Fourteen leads cross a 1 mm steel bulkhead between a robot's vented motor bay and its electrics. They share one window, 232 wide and 20 high with 4 mm corners. We need it closed against dust and splashes, round the leads, after they are in place. The leads must still slide by hand, because slack is drawn through when a cover comes off.

From the window's centre, all on its middle line, the leads lie at y (diameter): -110 (2), -100 (2), -5 (3.5), 5 (3.5), 40 (2.5), 93 (2), 100 (2), 107 (2), ±31.6 (3), ±71 (4.5) and ±84 (6.5). The bulkhead is flat for at least 15 mm round the window. There is no load but the leads' drag. One hundred robots are built a year.

A grommet for each lead would have to be threaded over its plug. Two foam lips that meet on the window's middle line can be stuck on above and below it, the second one after the leads are laid in.

Each lip is 20 mm deep: 10 covers half the window and 10 is glued to the steel. At 252 mm long it also laps 10 mm past each end. The foam is 6 mm thick and self-adhesive.

The meeting edge has a half-round notch for each lead, of the lead's own diameter, so the foam touches it all round without gripping hard. As drawn, though, the two lips only touch, with no squeeze, and any error in cutting or sticking leaves a gap for dust and water. The second lip must therefore be stuck on 1 mm nearer the first than drawn, so that their edges press together; 9 mm of it is then glued, and soft foam squeezed so little still lets the leads slide. The notches keep their places when the lip is turned over about that edge, so one outline serves above and below, with the adhesive on opposite faces. It is laser cut, which suits 200 pieces a year and fourteen small notches without a cutting die.

The part in CadQuery (millimetres):

```python
"""Cable seal. One of two lips over the bulkhead's window. Its edge lies along y, notched for each lead."""

import cadquery as cq

SIDES = (-1, 1)  # left, right
THICK = 4
PLATE_W = 194
FITTINGS_PITCH = 100
ENTRY_WINDOW = (232, 20)
ENTRY_LAP = 10
REAR_AERIAL_Y = 40
DRIVE_W = PLATE_W - THICK
GEAR_LONG, MOTOR_LONG = 64, 78
BRAKE_LEADS = 16.4
PAD = 6
MOTOR_END = -GEAR_LONG - MOTOR_LONG
MOTOR_SOCKETS = {"motor": MOTOR_END + 36, "hall": MOTOR_END + 23}
STOP_BLOCK = 10  # distance between the two leads of the emergency stop button
ENTRIES = {"display -": (-FITTINGS_PITCH - 10, 2), "display +": (-FITTINGS_PITCH, 2), "stop": (-STOP_BLOCK / 2, 3.5), "pack switch": (STOP_BLOCK / 2, 3.5), "aerial": (REAR_AERIAL_Y, 2.5),
           "inhibit": (FITTINGS_PITCH - 7, 2), "port +": (FITTINGS_PITCH, 2), "port -": (FITTINGS_PITCH + 7, 2),
           **{(name, side): (side * (DRIVE_W + MOTOR_SOCKETS[name]), d) for name, d in (("motor", 6.5), ("hall", 4.5)) for side in SIDES},
           **{("brake", side): (side * (DRIVE_W + MOTOR_END - BRAKE_LEADS), 3) for side in SIDES}}

lip = cq.Workplane("XY").box(ENTRY_WINDOW[1] / 2 + ENTRY_LAP, ENTRY_WINDOW[0] + 2 * ENTRY_LAP, PAD, centered=(False, True, True))
for y, d in ENTRIES.values():
    lip = lip.cut(cq.Workplane("XY", origin=(0, y, -PAD / 2)).circle(d / 2).extrude(PAD))

result = lip
```
